- Holds the socket that a sliding battery plugs into, across the front of a drone's battery bay.
- Datum: the face that lies on the bay's two side rails, at mid-height and mid-width; x across, z up. The battery comes from behind.
- Rails: M4 studs point forward at x ±126, z ±12.
- Socket: 62 x 28 mm body, centred at z −0.3, reaching back through this part. Its ears lie on the front face, with M4 fixings at x ±40, in rubber bushes that let it float.
- The socket must be free to float 1 mm each way, so that guide pins can line it up.
- Room: the frame is at z +34, the tank's roof at z −42.
- Load: up to 100 N fore and aft as the pack is pushed in or pulled out.
- Damp, some spray. 200 a year.

A flat strip over a span of 252 mm would spring when the pack is pushed home, so this is a shallow channel. It is cut by laser from 1.21 mm 5052-H32, 270 mm wide and 50 mm high, with both long edges bent forward by 11 mm, away from the battery.

The worst section is at the socket's opening, where 30 of the 50 mm are gone. At 50 N on each ear, 86 mm in from the rail studs, the moment is 4.3 N m. The flanges and the remaining web have a section modulus of about 70 mm³, so the stress is about 61 MPa.

The opening is 64 x 30 mm, which gives the socket its 1 mm all round. Pressed-in M4 studs at x ±40 carry its ears. Two slots of 56 x 26 mm lighten the web either side.

CAD program (FreeCAD, mm):

```python
"""Plug bracket. A channel between the rails' tabs. y = 0 is the face that lies on them, z = 0 its middle."""

import FreeCAD as App
import Part
from FreeCAD import Vector

ARM_Z = 583
CLEAR = {3: 3.4, 4: 4.5, 5: 5.5, 6: 6.6}
PLATE_T, FRAME_H = 1.52, 60
DECK = ARM_Z - FRAME_H / 2
BELLY = DECK - PLATE_T
BATTERY = (280, 340, 65)
BATTERY_PLAY = (1, 0.3, 0.6)
RAIL_T = 1.52
RAIL_R = 2
RAIL_H = BATTERY[2] + BATTERY_PLAY[2] + 2 * RAIL_T
RAIL_Z, BATTERY_Z = BELLY - RAIL_H / 2, BELLY - RAIL_H + RAIL_T
TAB_STUD = (126, 12)
BRACKET_W, BRACKET_H, BRACKET_T, BRACKET_FLANGE, BRACKET_WINDOW, BRACKET_WINDOW_X = 270, 50, 1.21, 11, (56, 26), 84
PLUG = (62, 32, 28)
PLUG_FLOAT = 1
PLUG_STUD_X = 40


def both_sides(x, y):
    return [(x, y), (-x, y)]


def bent_block(inset, radius):
    """The bracket's full block, inset from its web and flanges, with the two bends rounded."""
    block = Part.makeBox(BRACKET_W, BRACKET_FLANGE - inset, BRACKET_H - 2 * inset,
                         Vector(-BRACKET_W / 2, -BRACKET_FLANGE, inset - BRACKET_H / 2))
    bends = [e for e in block.Edges
             if e.BoundBox.XLength > BRACKET_W / 2 and abs(e.CenterOfMass.y + inset) < 0.01]
    return block.makeFillet(radius, bends)


def slot(x, z, length, height, depth):
    r = height / 2
    a = length / 2 - r
    outline = Part.Wire([
        Part.LineSegment(Vector(x - a, 0, z - r), Vector(x + a, 0, z - r)).toShape(),
        Part.Arc(Vector(x + a, 0, z - r), Vector(x + a + r, 0, z), Vector(x + a, 0, z + r)).toShape(),
        Part.LineSegment(Vector(x + a, 0, z + r), Vector(x - a, 0, z + r)).toShape(),
        Part.Arc(Vector(x - a, 0, z + r), Vector(x - a - r, 0, z), Vector(x - a, 0, z - r)).toShape(),
    ])
    return Part.Face(outline).extrude(Vector(0, -depth, 0))


TAB_STUDS = [(x, RAIL_Z + z) for z in (-TAB_STUD[1], TAB_STUD[1]) for x, _ in both_sides(TAB_STUD[0], 0)]
PLUG_Z = BATTERY_Z + BATTERY[2] / 2


def bracket_openings(depth):
    """x across the aircraft, z up from the bracket's middle."""
    down = Vector(0, -1, 0)
    plug_z = PLUG_Z - RAIL_Z
    plug_w, plug_h = PLUG[0] + 2 * PLUG_FLOAT, PLUG[2] + 2 * PLUG_FLOAT
    plug = Part.makeBox(plug_w, depth, plug_h, Vector(-plug_w / 2, -depth, plug_z - plug_h / 2))
    corners = [e for e in plug.Edges if e.BoundBox.YLength > depth / 2]
    openings = [plug.makeFillet(5, corners)]
    for x, z in both_sides(PLUG_STUD_X, plug_z):
        openings.append(Part.makeCylinder(2, depth, Vector(x, 0, z), down))
    for x, z in both_sides(BRACKET_WINDOW_X, 0):
        openings.append(slot(x, z, *BRACKET_WINDOW, depth))
    for x, z in TAB_STUDS:
        openings.append(Part.makeCylinder(CLEAR[4] / 2, depth, Vector(x, 0, z - RAIL_Z), down))
    return openings


t = BRACKET_T
bracket = bent_block(0, RAIL_R + t).cut(bent_block(t, RAIL_R))
bracket = bracket.cut(bracket_openings(t)).removeSplitter()

result = bracket
Part.show(result)
```
